- Core of a three-phase motor's stator. It carries the winding and leads the rotor's flux round it.
- Rotor: 50 mm across, six poles, magnets 71.5 mm long overall, each covering 48 of its 60 degrees. They give about 0.75 T in the air gap, an estimate. Three rows of magnets, 6.7 degrees apart, already cancel most of the cogging.
- Winding: nine coils of 29 turns of 0.9 mm wire, fed in from the bore.
- Housing: an 82 mm bore; one end of the core stops against a step that narrows to 80 mm.
- The winder and the fitter need a common angular mark, 90 degrees from the cable outlet.
- Torque 1.2 N m; up to 2,800 rpm, so the flux alternates at 140 Hz. The winding may reach 130 °C.
- 300 a year. The whole motor has 10,000 euro for tooling.

Nine coils have 18 sides, so there are 18 slots. The magnet rows deal with the cogging, so the slots run straight.

At 140 Hz a solid core would heat from eddy currents. I use 140 sheets of 0.5 mm, bonded to 70 mm. The tooling money won't cover a lamination die, so they are laser-cut.

- The 51.2 mm bore leaves 0.6 mm round the rotor.
- The teeth are parallel and 4.4 mm wide. Each collects 8.9 mm of gap, so it runs at 0.75 × 8.9 / 4.4 = 1.5 T.
- The ring behind the slots is 5.3 mm thick and carries half a magnet's flux: 0.75 × 10.7 / 5.3 = 1.5 T.
- A slot's 51 mm² hold 18.4 mm² of copper with room for insulation. Its 2 mm mouth passes the wire.

The outside is 81.8 mm, for 0.1 mm of adhesive. The half-round angle mark lies behind a tooth, where the ring is thicker.

CAD program (CadQuery, mm):

```python
"""Stator stack."""

import math
import cadquery as cq

STACK_D = 82
STACK_BORE = 51.2
STACK_L = 70
SLOTS = 18
STACK_NOTCH = 3
SLOT_AT = 32.2
SLOT_R = 3.4
SLOT_MOUTH = 2
SLOT_FROM = 26.7


def radial(r, angle):
    return (r * math.cos(math.radians(angle)), r * math.sin(math.radians(angle)))


def slot_face(inset, start):
    """Pear slot between parallel teeth, from radius start outward."""
    half, r = 180 / SLOTS, SLOT_R - inset
    x, y = radial(r, 90 + half)
    x += SLOT_AT
    neck = y - (x - start) * math.tan(math.radians(half))
    return (
        cq.Workplane("XY")
        .moveTo(x, y)
        .lineTo(start, neck)
        .lineTo(start, -neck)
        .lineTo(x, -y)
        .threePointArc((SLOT_AT + r, 0), (x, y))
        .close()
    )


slot = slot_face(0, SLOT_FROM).extrude(STACK_L)
mouth = cq.Workplane("XY").center(SLOT_FROM, 0).rect(4, SLOT_MOUTH).extrude(STACK_L)
slot = slot.union(mouth).val()

slots = (
    cq.Workplane("XY")
    .polarArray(0, 0, 360, SLOTS)
    .eachpoint(lambda loc: slot.moved(loc))
)

# angle mark, datum of the winding; the cable outlet lies 90 degrees from it, on +X
notch = cq.Workplane("XY").center(0, STACK_D / 2).circle(STACK_NOTCH / 2).extrude(STACK_L)

stack = (
    cq.Workplane("XY")
    .circle(STACK_D / 2 - 0.1)  # bond gap
    .circle(STACK_BORE / 2)
    .extrude(STACK_L)
    .cut(slots)
    .cut(notch)
)

result = stack
```
